- One sheet of a motor's fixed core; the stack is 215 mm long.
- Around it: a housing bored to 170 mm, in which the stack must sit tight when cold.
- Within it: a rotor 96 mm across, with a 1 mm air gap.
- Winding: three-phase, eight poles, 36 coils in two layers, two coil sides to a slot. Each side is 35 wires of 1.1 mm, in a 0.25 mm liner, fed in from the bore.
- Four pins of 4 mm reach in to radius 83 mm, 90° apart, and hold the stack against 310 N m.
- Field alternates at 100 Hz at rated speed; gap field about 0.75 T over a magnet, 0.58 T averaged over a pole.
- The rotor's sheets are needed in equal number.
- About 1.29 million a year.

At 1.29 million sheets a year a progressive die is the clear choice. The rotor sheet is blanked from the middle of the same strip, and the 1 mm gap leaves a ring to trim the bore to 98 mm. M400-50A, 0.5 mm thick, keeps eddy losses modest at 100 Hz.

Thirty-six slots hold the 36 coils. The teeth have parallel sides 4.6 mm apart, so their field is even from root to tip: 0.75 × 8.55 / 4.6 = 1.4 T. Behind all but four slots 9.5 mm of yoke carries 0.58 × 38.5 / (2 × 9.5) = 1.2 T. Each slot has some 159 mm² for 66.5 mm² of copper, a fill of 42%. Its 2.4 mm mouth passes the 1.1 mm wires.

The outside is 170.09 mm for the tight fit. Four notches 4.2 mm wide take the pins. Each lies behind a slot and leaves 7.5 mm of yoke, where the field rises to 0.58 × 38.5 / (2 × 7.5) = 1.5 T; over so short a way the steel still carries it. Six shallow round notches, each behind a tooth, hold the weld seams below the surface.

The model, in FreeCAD:

```python
"""Stator lamination."""

import math
import FreeCAD as App
import Part
from FreeCAD import Vector

STATOR_SEAT = 170
SHEET_T = 0.5
STATOR_D, STATOR_BORE = STATOR_SEAT + 0.09, 98  # a bonded shrink fit: the housing goes on at 120 C, over class H heat-conducting epoxy
LOCK_DOG_D = 4
LOCK_NOTCH_W = LOCK_DOG_D + 0.2
LOCK_NOTCH_R = 83
SLOTS, TOOTH_W, SLOT_MOUTH, SLOT_NECK_R, SLOT_TOP_R, SLOT_FLOOR_R, SLOT_CORNER_R = 36, 4.6, 2.4, 49.8, 50.8, 75.5, 2.5
WELDS, WELD_START, WELD_NOTCH_D, WELD_NOTCH_R = 6, 15, 5, 86.3


def mirrored(half):
    """A whole outline from its half on the positive side."""
    return [*half, *[(-a, *rest) for a, *rest in reversed(half) if a]]


def outline(corners):
    """A prism as thick as the sheet; a corner's third number is its fillet radius."""
    points = [Vector(c[0], c[1], 0) for c in corners]
    prism = Part.Face(Part.makePolygon([*points, points[0]])).extrude(Vector(0, 0, SHEET_T))
    for radius in sorted({c[2] for c in corners if len(c) > 2}):
        spots = [Vector(c[0], c[1], SHEET_T / 2) for c in corners if c[2:] == (radius,)]
        edges = [e for e in prism.Edges if any(e.CenterOfMass.distanceToPoint(s) < 1e-6 for s in spots)]
        prism = prism.makeFillet(radius, edges)
    return prism


def slot_half_width(r):
    half = math.radians(180 / SLOTS)
    return r * math.tan(half) - TOOTH_W / 2 / math.cos(half)


def slot_room(inner, inset):
    """The slot on +x from the radius inner outward, smaller by inset on its flanks and floor."""
    outer, corner = SLOT_FLOOR_R - inset, SLOT_CORNER_R - inset
    a, b = slot_half_width(inner) - inset, slot_half_width(outer) - inset
    return [(inner, -a), (outer, -b, corner), (outer, b, corner), (inner, a)]


def ring(shape, count, start=0):
    """Copies of a shape, evenly spaced about the z axis."""
    return [shape.rotated(Vector(0, 0, 0), Vector(0, 0, 1), start + 360 / count * k) for k in range(count)]


STATOR_SLOT = [(STATOR_BORE / 2 - 1, -SLOT_MOUTH / 2), (SLOT_NECK_R, -SLOT_MOUTH / 2), *slot_room(SLOT_TOP_R, 0), (SLOT_NECK_R, SLOT_MOUTH / 2), (STATOR_BORE / 2 - 1, SLOT_MOUTH / 2)]
LOCK_NOTCH = mirrored([(LOCK_NOTCH_W / 2, LOCK_NOTCH_R, 0.3), (LOCK_NOTCH_W / 2, STATOR_D / 2 + 0.5)])

sheet = Part.makeCylinder(STATOR_D / 2, SHEET_T)
sheet = sheet.cut(Part.makeCylinder(STATOR_BORE / 2, SHEET_T))
slots = ring(outline(STATOR_SLOT), SLOTS)
weld_notch = Part.makeCylinder(WELD_NOTCH_D / 2, SHEET_T, Vector(WELD_NOTCH_R, 0, 0))
weld_notches = ring(weld_notch, WELDS, WELD_START)  # the stack's TIG seams lie in these
lock_notches = ring(outline(LOCK_NOTCH), 4)
sheet = sheet.cut([*slots, *weld_notches, *lock_notches]).removeSplitter()

result = sheet
Part.show(result)
```
